Two thrust bearings in an aluminium block must be held in against 20.7 kN pulling them forward. From the floor of a 126 H7 recess, the front bearing's outer ring, 100 mm in diameter, stands 1.5 mm proud (0.5 mm for the narrowest pair) and can be pressed on between 91 and 98 mm. The floor has eight M5 threads, 13 mm deep, on a 111 mm circle. A 75 mm lock nut turns in the middle, and a cover's spigot, 112 mm inside, ends 12.5 mm ahead of the floor. The place reaches about 100 °C; 300 sets are built yearly.

The part is a flat ring that must press on the bearing and never on the block. It therefore rests on the outer ring alone and keeps the 1.5 mm gap to the recess floor.

The screws pull 8.25 mm outside the line where the ring presses, which twists it. At 20.7 kN the moment in the ring is 20,700 × 8.25 / 2π = 27 N m, about 190 MPa at the counterbores. Screw preload has to exceed the load and adds to that, so I use heat-treated 42CrMo4, turned and parted from tube and blackened.

It is 10 mm thick, 125.7 mm outside and 90 mm inside, 7.5 mm clear of the lock nut. The M5 heads sink 5.4 mm. Standing proud, they would meet the cover's spigot, which is only 1 mm away.

The part in CadQuery (millimetres):

```python
"""Bearing retainer. Clamps the outer rings of the thrust bearings.
Z runs to the rear from the front face, where the screw heads sink; the face at z = 10 presses on the bearing."""

import cadquery as cq

EDGE = 0.5
CLEAR = {2.5: 2.9, 3: 3.4, 4: 4.5, 5: 5.5, 6: 6.6, 8: 9}
COUNTERBORE = {2.5: 5, 4: 8, 5: 10}
SHOULDER_D = 90
RETAINER_D, RETAINER_T, RETAINER_PCD, RETAINER_SCREWS, RETAINER_SINK = 125.7, 10, 111, 8, 5.4

retainer = (
    cq.Workplane("XY")
    .circle(RETAINER_D / 2)
    .circle(SHOULDER_D / 2)
    .extrude(RETAINER_T)
    .edges("%CIRCLE")
    .chamfer(EDGE)
    .faces("<Z")
    .workplane(origin=(0, 0, 0))
    .polarArray(RETAINER_PCD / 2, 22.5, 360, RETAINER_SCREWS)
    .cboreHole(CLEAR[5], COUNTERBORE[5], RETAINER_SINK)
)

result = retainer
```
